Each year 2,100 small sealing rings are needed for the glands that hold 6.35 mm steel tubes in the lid of a culture vessel. The ring slides onto the tube and is pressed into a conical seat, which narrows from 9.5 mm at its mouth to 6.5 mm at a depth of 3 mm. A nut with a flat floor, an 11 mm inside diameter and a 6.5 mm tube hole pushes from above; it runs out of thread when its floor is 1.5 mm above the seat's mouth. The seal must hold 0.7 bar, let the tube be reset by hand, bear steam at 121 °C and give nothing off to the culture.

The ring must yield under finger force, survive steam and stay inert, which points to PTFE. It is turned from rod and the bore is reamed.

The bore is 6.27 mm, 0.08 mm under the tube, so the ring already grips before the nut is tightened. Its cone has the same slope as the seat and therefore touches over its whole length. The nose is 2.2 mm long and ends at 7.3 mm diameter, where the wall is still 0.5 mm. That leaves 0.8 mm of seat below it for the PTFE to move into.

Above the cone a plain collar, 9.5 mm across and 3.5 mm high, takes the nut's push. Its top stands 2 mm above the point where the nut runs out of thread, so there is travel left to squeeze the ring again after it has crept. The collar also passes freely inside the nut.

CAD program (FreeCAD, mm):

```python
"""Ferrule."""

import FreeCAD as App
import Part
from FreeCAD import Vector

TUBE = 6.35
LARGE = dict(d=TUBE, bore=6.5, cone=9.5)
FERRULE_COLLAR = 3.5

size = LARGE

bore, nose = round(size["d"] - 0.08, 2), round(0.73 * (size["cone"] - size["bore"]), 1)
cone = Part.makeCone((size["cone"] - nose) / 2, size["cone"] / 2, nose, Vector(0, 0, -nose))
collar = Part.makeCylinder(size["cone"] / 2, FERRULE_COLLAR)
hole = Part.makeCylinder(bore / 2, nose + FERRULE_COLLAR, Vector(0, 0, -nose))

result = cone.fuse(collar).cut(hole).removeSplitter()
Part.show(result)
```
